The rim of a soft rubber robot wheel may fold inward by up to 68 mm as it rolls over a step's edge, but it must not twist round its hub under drive torque. Six links per wheel prevent that, each running outward from a 5 mm shoulder screw on the hub disc, 83 mm from the axle, to another on the rim at 150 mm; the shoulders are 4 mm long under 9 mm heads, and each link pulls with an estimated 40 N. They work in water and grit and flex at every step, and 960 go into a year's robots.

A link that only ever pulls can be a strap. A rigid bar would hold the rim out and stop it folding; webbing goes slack and lets it come in. I choose polyester belting, which takes up little water and stands constant flexing. A laser cuts it and melts the edges shut in the same pass, so nothing frays and no hem is needed.

The holes are 5 mm and 67 mm apart, the distance between the screws, so the strap is just straight at rest. It lies along the radius, though, and can't prevent the first degrees of twist: 5° lengthen the distance between the screws by only 0.7 mm, and 10° by 2.8 mm. At 5° a strap's pull passes the axle at 16 mm, so six straps with 40 N each hold 6 × 40 × 0.016 = 3.8 N m of the drive's rated 29 N m. The tyre's own spokes must carry the rest; the straps only limit how far the rim winds up.

So as drawn they miss the brief: the rim does twist. The straps must lean. With the screws on the hub disc moved 20° round the axle, by turns forward and back, the holes lie 77 mm apart and a strap's pull passes the axle at 55 mm. The first degree of twist then lengthens the distance by 1 mm, and the three straps that lean against the torque hold even the drive's peak of 64 N m, with 64 / (3 × 0.055) = 388 N each. They still go slack where the rim folds in.

The strap is 2 mm thick, so it turns freely on the 4 mm shoulders, and 13 mm wide, so it shows beyond the heads.

Beside a hole 8 × 2 = 16 mm² remain, and 40 N load them with 2.5 MPa. Beyond each hole there are 5 mm of webbing. I leave out eyelets at that load, though the holes may wear. Leaning straps see up to 388 N, which is 24 MPa beside a hole; a pull test must show whether the 5 mm ends hold that, or need eyelets.

CAD program (build123d, mm):

```python
"""Wheel tie."""

from functools import cache
from build123d import *

PEG_PCD = 300
TIE_W = 13
TIE_T = 2
TIE_PIN = 5
ANCHOR_PCD = 166
TIE_L = (PEG_PCD - ANCHOR_PCD) / 2


@cache
def make_wheel_tie():
    with BuildPart() as tie:  # webbing: it pulls when the rim winds up on a step, and goes slack where the rim folds in
        with BuildSketch():
            with Locations((TIE_L / 2, 0)):
                SlotOverall(TIE_L + TIE_W + 2, TIE_W)
            round_holes(TIE_PIN, [(0, 0), (TIE_L, 0)])
        extrude(amount=TIE_T)
    return tie.part


def round_holes(d, points):
    with Locations(*points):
        Circle(d / 2, mode=Mode.SUBTRACT)


result = make_wheel_tie()
```
